A cabinet door on a hospital robot needs a grip that doesn't stick out into the corridor.

The door's outer sheet is 1.5 mm thick, with a cut-out of 34.6 x 110.6 mm, long side upright, corner radius 6.3. Measured from the sheet's outer face, the inner sheet begins 22.5 mm behind it. Seen from outside, the hinges are on the right and the free edge is on the left. The grip may stand at most 4 mm proud.

Opening takes under 20 N, but people will jerk at a locked door, so count on 200 N. Gloved fingers must get in, and a cloth must reach the bottom. Quantity: 150 a year.

A recessed cup solves it. For 150 a year a mould doesn't pay, so I print it in ABS.

The body is 34 x 110 mm and 18 deep, which leaves 4.5 mm before the inner sheet. A 2 mm flange, 6 mm wide all round, covers the cut's edge and gives some 1,730 mm² to bond to the door. At 200 N that is 0.12 MPa.

The mouth is 23 x 105 mm and sits off-centre, so that a 6 mm lip remains on the left, towards the free edge. Fingers hook behind it with 16 mm of depth. Spread over an 80 mm hand, 200 N at the lip's tip bends its 2 mm by 1,200 / 53 = 23 MPa.

It prints face down. Flange and lip then lie on the bed as continuous layers, and only the floor has to bridge 29 mm.

The model, in CadQuery:

```python
"""Door pull."""

import cadquery as cq

PULL_W = 34
PULL_H = 110

flange = cq.Workplane("XY").rect(PULL_W + 12, PULL_H + 12).extrude(2).edges("|Z").fillet(10)
body = cq.Workplane("XY").rect(PULL_W, PULL_H).extrude(-18).edges("|Z").fillet(6)
pocket = (
    cq.Workplane("XY", origin=(0, 0, -16))
    .rect(PULL_W - 5, PULL_H - 5)
    .extrude(16)
    .edges("|Z")
    .fillet(4)
)
opening = (
    cq.Workplane("XY")
    .center(3, 0)  # leaves a lip for the fingers
    .rect(PULL_W - 11, PULL_H - 5)
    .extrude(2)
    .edges("|Z")
    .fillet(4)
)

result = flange.union(body).cut(pocket).cut(opening)
```
